Two latch blades in a plate magazine have to be pushed apart from below by one small sliding pin. The pin lives in a 12 mm thick carrier, in a 5 mm bore 9 mm long under a recess 9.4 mm wide and 3 mm deep. Heights count from the carrier's top. The blades lie between 3 and 6 mm, their edges 1.5 mm either side of the axis; each must open at least 2 mm, stops at 2.8 mm and pushes back with up to 1.4 N. Above the carrier the hole is 9.5 mm wide up to 3 mm, then 9 mm up to 6.4 mm, then 5.1 mm up to 8.5 mm. A plunger pushes from below, ending 3.9 mm above the carrier's underside. At rest the pin must clear a fixed deck 1.5 mm under the carrier and fall back by itself. 600 a year, greased.

A greased pin sliding in a bore, with two blade edges rubbing on its cone, suggests phosphor bronze, and every surface is round, so it is turned in one chucking.

The shank is 4.92 mm across and 9.5 mm long. With the 9 mm head resting in the recess it stands 0.5 mm out below, 1 mm clear of the deck, and the plunger lifts it 4.4 mm. More than 5 mm of shank then stays in the bore.

The cone rises at 32° to the axis from 9 mm to a 1.5 mm tip, 16.5 mm above the foot. At rest it just misses the blades. Raised, its radius at their lower edges is 0.75 + 5.4 x tan 32° = 4.1 mm, which opens each by 2.6 mm, short of the stop. Friction would have to exceed 0.62 to keep the cone from sliding back. The tip ends at 8.4 mm, inside the narrow hole.

The model, in build123d:

```python
"""Tappet, cone up; z = 0 is its foot, at rest 12.5 mm below the carrier's top."""

from math import radians, tan
from build123d import *

TAPPET_D, TAPPET_SHANK, TAPPET_NECK, TAPPET_OUT, TAPPET_H, TAPPET_TIP, TAPPET_CONE = 9, 5, 9, 0.5, 16.5, 1.5, 32


def tappet_profile():
    shank, head, tip, neck = TAPPET_SHANK / 2 - 0.04, TAPPET_D / 2, TAPPET_TIP / 2, TAPPET_NECK + TAPPET_OUT
    return [(shank, 0), (shank, neck), (head, neck), (head, TAPPET_H - (head - tip) / tan(radians(TAPPET_CONE))), (tip, TAPPET_H)]


with BuildPart() as tappet:
    with BuildSketch(Plane.XZ):
        Polygon((0, 0), *tappet_profile(), (0, TAPPET_H), align=None)
    revolve(axis=Axis.Z)

result = tappet.part
```
